- Base and ballast of a spirit lamp that stands on a bench. Heights are from the bench, on the lamp's vertical axis.
- A round pedestal foot, 51.6 mm across, stands on it at 10.5 mm.
- An M5 × 45 hexagon bolt (8 mm across flats, head 3.5 mm) comes up from below with a 10 × 1 mm washer and a 9.2 × 1.2 mm spring washer. Its thread in the urn runs from 41 to 52.2 mm. The head must not touch the bench.
- The lamp above weighs about 640 g filled. At worst its centre of mass is 108 mm up and 6 mm forward.
- The whole must stand on a 15 degree slope in any direction.
- Base no larger than 65 mm square.
- Spirit may be spilt on it. 300 a year.

The slope settles this piece: it needs width, and weight low down. I make it solid brass C360, milled from flat bar, 58 mm square at the bottom. It weighs about 271 g. The lamp's centre of mass then comes to (640 × 108 + 271 × 5)/911 = 77 mm up and 4 mm forward, so it tips at atan(25/77) = 18 degrees.

The sides slope in to 54 mm at the top, which leaves 1.2 mm round the pedestal's foot.

A 14 mm counterbore, 6.5 mm deep, takes head and washers. They stack to 5.7 mm, so the head stays 0.8 mm off the bench, and there is room for a thin socket. The bolt's end reaches 49.3 mm, which gives 8.3 mm of thread in the urn. Above the counterbore 4 mm of brass carries the clamping force, with a 5.5 mm clearance hole.

The model, in FreeCAD:

```python
"""Plinth."""

import FreeCAD as App
import Part
from FreeCAD import Vector

PLINTH_W, PLINTH_TOP_W, PLINTH_H = 58, 54, 10.5
COUNTERBORE_D, COUNTERBORE_H = 14, 6.5
BOLT_HOLE = 5.5


def square(width, z):
    h = width / 2
    return Part.makePolygon([
        Vector(-h, -h, z),
        Vector(h, -h, z),
        Vector(h, h, z),
        Vector(-h, h, z),
        Vector(-h, -h, z),
    ])


plinth = Part.makeLoft(
    [square(PLINTH_W, 0), square(PLINTH_TOP_W, PLINTH_H)], True, True
)
plinth = plinth.cut(Part.makeCylinder(COUNTERBORE_D / 2, COUNTERBORE_H))
plinth = plinth.cut(Part.makeCylinder(BOLT_HOLE / 2, PLINTH_H))

result = plinth
Part.show(result)
```
